This gear is the driver in the last stage that rolls a robot's forearm about its own length. Nothing after it reduces play. Zero is the front face of the gearbox that drives it.

- Gearbox shaft: Ø30, 41 long, with an 8 mm key to DIN 6885.
- Driven wheel: module 3, 86 teeth, 20° spur, ground, with 0.02 taken off each tooth for play; from 4 to 40, and its axis 159 away.
- Room: Ø76 round the shaft, with a lid at 47.
- Torque on the gearbox shaft: 242 N m continuous, 558 N m peak, both ways.
- Play at the teeth: 0.04 mm in all. The centre distance holds within 0.01 and cannot be adjusted.
- Oil bath. 300 a year.

159 mm and 86 teeth leave 20 teeth for the pinion, with a Ø66 tip that clears the room by 5 all round.

Tooth force is 242 / 0.030 = 8.1 kN, and 18.6 kN at peak. Over 36 mm of contact, that bends the teeth by about 230 and 540 MPa. A carburised tooth takes this, hence 16MnCr5. The face is 38 wide, 1 over at each end of the wheel.

Play decides the finish. The teeth are 0.02 thinner than nominal, like the wheel's, which makes the 0.04. Hardening distorts them by more than that, so the blank is turned and hobbed with stock on bore and flanks, hardened, and tempered at 200 °C, above the heat of the shrink fit. The bore distorts too, so it is ground to size first, and the flanks are then ground true to it by a gear specialist.

The bore is 0.04 under the shaft, and the pinion is shrunk on at 180 °C. A keyway backs the grip, with 7.5 mm of metal left between its corners and the tooth root.

The part in CadQuery (millimetres):

```python
"""Axis 4 pinion. The gearbox's front face, the brief's zero, lies at z = -274 here, and its shaft points to -Z."""

from math import acos, cos, pi, radians, sin, tan
import cadquery as cq

TIGHT = 0.04
KEY = {19: (6, 12.3), 24: (8, 15.3), 30: (8, 18.3), 35: (10, 20.8)}  # DIN 6885: width, and the keyway's floor from the axis
MODULE_4 = 3
PINION_4 = 20
FINE_BACKLASH = 0.02
PINION_4_SHAFT = 30


def teeth(plane, module, count, backlash):
    """An involute spur gear of 20 degrees, with a tooth on +X."""
    pitch = module * count / 2
    base, root, tip = pitch * cos(radians(20)), pitch - 1.25 * module, pitch + module

    def flank(r, side, k):
        roll = acos(min(base / r, 1))
        half = (pi * module / 2 - backlash) / (2 * pitch) + tan(radians(20)) - radians(20) - tan(roll) + roll
        return r * cos(2 * pi * k / count + side * half), r * sin(2 * pi * k / count + side * half)

    start = max(base, root)
    radii = [start + (tip - start) * share for share in (0, 0.1, 0.3, 0.6, 1)]
    gear = plane.moveTo(*flank(root, -1, 0))
    for k in range(count):
        if base > root:
            gear = gear.lineTo(*flank(base, -1, k))
        gear = gear.spline([flank(r, -1, k) for r in radii[1:]], includeCurrent=True)
        gear = gear.threePointArc(flank(tip, 0, k), flank(tip, 1, k))
        gear = gear.spline([flank(r, 1, k) for r in radii[-2::-1]], includeCurrent=True)
        if base > root:
            gear = gear.lineTo(*flank(root, 1, k))
        gear = gear.threePointArc(flank(root, 0, k + 0.5), flank(root, -1, k + 1))
    return gear.close()


GEARS_4 = (-314, -278)

start, end = GEARS_4[0] - 1, GEARS_4[1] + 1
bore = (PINION_4_SHAFT - TIGHT) / 2
width, floor = KEY[PINION_4_SHAFT]

pinion = (
    teeth(cq.Workplane("XY", origin=(0, 0, start)), MODULE_4, PINION_4, FINE_BACKLASH)
    .moveTo(0, 0)
    .circle(bore)
    .extrude(end - start)
    .edges(cq.selectors.RadiusNthSelector(0))
    .chamfer(0.5)
)

keyway = cq.Workplane("XY", origin=(floor / 2, 0, start - 1)).rect(floor, width).extrude(end - start + 2)

result = pinion.cut(keyway)
```
